Six of these stand between the two flat discs of a pump impeller and fling the water outward. The discs are 0.8 mm stainless sheet, 90 mm across and 3.5 mm apart. The front one has an eye, and is flat only from 16.2 mm radius outward. The impeller turns clockwise seen from its eye, at 2,800 rpm in clean water up to 80 °C, and should give at least 8 m of head with a steady curve. A pump has three impellers that share a torque of 1.6 N m, so each blade carries about 0.09 N m. It must be joined to both discs without anything standing into the passage. The yearly need is 360,000.

At 0.09 N m the load is only some 3 N at mid-radius, so strength does not set the thickness. I use 0.8 mm 316, the same sheet as the discs, so that all three can be laser welded through the discs with nothing left in the passage. A progressive die cuts and curves the strip, which suits 360,000 a year.

The blade leans back against the rotation, for a steady curve. It is one arc of 35 mm inside radius over 69°, with a straight end of 3 mm at the eye and 1.5 mm at the rim. One radius keeps the die simple. At the rim it makes about 32° with the tangent.

It starts about 17 mm from the axis, where the front disc is already flat, so its edge touches over the whole length. It ends just inside the 90 mm rim. Its height is 3.5 mm throughout, to fill the gap between the discs.

The part in CadQuery (millimetres):

```python
"""Blade, drawn about its centre of curvature; both ends are straight. The impeller's axis lies at x = 19.6, y = -10."""

import cadquery as cq

THIN = 0.8
BLADE_LEAD = 3
BLADE_TAIL = 1.5
BLADE = dict(count=6, radius=35, centre=22, start=27, sweep=69, height=3.5)
row = BLADE

lead = cq.Workplane("XY", origin=(row["radius"], -BLADE_LEAD, 0)).box(
    THIN, BLADE_LEAD, row["height"], centered=False
)
tail = (
    cq.Workplane("XY", origin=(row["radius"], 0, 0))
    .box(THIN, BLADE_TAIL, row["height"], centered=False)
    .rotate((0, 0, 0), (0, 0, 1), row["sweep"])
)
blade = (
    cq.Workplane("XZ")
    .moveTo(row["radius"], 0)
    .rect(THIN, row["height"], centered=False)
    .revolve(row["sweep"], (0, 0, 0), (0, 1, 0))
    .union(lead)
    .union(tail)
)

result = blade
```
